Each arm of a toy quadcopter has a small light underneath, so the pilot can see the craft in dim light. This part covers the LED and lets its light out downward and sideways.

Datum: the top of the collar in the arm's cover, z = 0, on the light's axis.
- Cover: hole 5.14 mm across, through to the outer face at z = −2.5. The part goes in from above and must stay by itself.
- LED: 3.0 mm across with a domed end, pointing down, tip at z = −3.16. Its 3.8 mm flange starts at z = 1.
- Two jaws of the arm end at z = 1.15 above the collar and can serve as a keeper.

It carries no load beyond knocks in landing. Dry use, indoors and outside. 400,000 are needed a year.

Light has to leave sideways as well as down, so the lens is a clear thimble that reaches z = −4.8, 2.3 mm below the cover. The LED's tip then also sits below the cover's face. Polycarbonate is clear and takes knocks; it is injection moulded in a polished mould.

The body is 5.2 mm across, a press fit of 0.06 mm in the hole. A flange of 6.8 × 1.0 mm stops it on the collar and leaves 0.15 mm under the jaws, so it cannot work its way up.

The bore is 3.15 mm at its closed end, with a chamfer at its mouth to guide the LED in blind when the cover goes on. It ends 0.44 mm beyond the LED's tip. That leaves about 1.0 mm of wall at the side and 1.2 mm at the end, even enough to mould clear. The outer end is rounded at 2.3 mm.

Polycarbonate shrinks tight onto its core, and a straight bore would stick or scuff as it comes off. So the bore widens by 0.5° a side toward its mouth, from 3.15 to 3.23 mm; the wall stays at about 1.0 mm. The body can stay straight for its press fit: it shrinks away from the mould, and the cover hides its straight 2.5 mm.

The model, in CadQuery:

```python
"""Light lens. A clear thimble that points down from its flange."""

import cadquery as cq

WALL = 1.0
PLAY = 0.15  # between mouldings that nest
LEAD_IN = 0.3  # chamfer at the mouth of a bore
LENS_D = 5.2
LENS_FLANGE_D = 6.8
LENS_L = 4.8
LED_D = 3
BORE_FLARE = 0.08  # what the draft of 0.5 degrees a side adds to the bore's diameter at its mouth

lens = (
    cq.Workplane("XY", origin=(0, 0, -LENS_L))
    .circle(LENS_D / 2)
    .extrude(LENS_L)
    .faces("<Z")
    .edges()
    .fillet(LENS_D / 2 - 0.3)
)
flange = cq.Workplane("XY").circle(LENS_FLANGE_D / 2).extrude(WALL)

# the bore widens toward its mouth, so that the lens comes off its core
bore_r, bore_l = (LED_D + PLAY) / 2, LENS_L - 0.2
bore = (
    cq.Workplane(
        obj=cq.Solid.makeCone(
            bore_r, bore_r + BORE_FLARE / 2, bore_l, pnt=cq.Vector(0, 0, WALL - bore_l)
        )
    )
    .faces("<Z")
    .edges()
    .fillet(LED_D / 2 - 0.4)
)

result = (
    lens.union(flange)
    .cut(bore)
    .copyWorkplane(cq.Workplane("XY", origin=(0, 0, WALL)))
    .cskHole(2 * bore_r, LED_D + 2 * LEAD_IN, 82, depth=WALL)
)
```
